Each end of a printed hexagonal bar carries an identification mark. The same piece should hide a servo housing in its window and a screw that nobody needs in daily use.

- Body: 36 across flats, corners rounded to R2, printed plastic in two halves.
- From the end face: screw at 8 mm, window from 12.3 to 41 mm, removable cover from 49 mm on. The cover must stay free.
- The bar passes through a 50 mm round hole and is 41 mm across its corners.
- Plain surface at least 30 mm long for the mark.
- Must come off when the body is opened, and be cheap to replace.
- Dry indoor air; 60 a year.

A strip of self-adhesive PET film does all of this at almost no cost. It is 0.1 mm thick, so it adds only 0.2 mm across the bar, and it bends by hand round the 2 mm corners.

The width is 45 mm. Laid flush with the end face, it covers the screw, laps 4 mm past the window's inner edge and stays 4 mm clear of the cover. A 41 mm strip would end exactly on the window's edge, and cut or laid half a millimetre out it could leave a slit open there.

Once round the hexagon is about 123 mm. The ends stop 0.4 mm apart on a flat that has neither the window nor the screw, instead of overlapping, which avoids a raised edge that would catch. Cutting a plain rectangle from sheet needs no tool of its own.

The part in OpenSCAD (millimetres):

```openscad
// Marker band. An adhesive strip wrapped round the body; its ends meet on the flat at -Y.

$fn = 96;

BODY_FLATS = 36;
BODY_CORNER_R = 2;
WALL = 1.6;
ROOF_ANGLE = 30;
BAND_WIDTH = 45;  // laps 4 past the window
BAND_THICKNESS = 0.1;
BAND_GAP = 0.4;

// The body's section, so far inside its skin.
module hexagon(inset = 0) {
    offset(r = BODY_CORNER_R - inset)
        rotate(ROOF_ANGLE)
            circle(r = (BODY_FLATS / 2 - BODY_CORNER_R) / cos(180 / 6), $fn = 6);
}

module band() {
    rotate([90, 0, 90])
        linear_extrude(height = BAND_WIDTH)
            difference() {
                hexagon(-BAND_THICKNESS);
                hexagon();
                translate([-BODY_FLATS / 2, 0])
                    square([WALL, BAND_GAP], center = true);
            }
}

band();
```
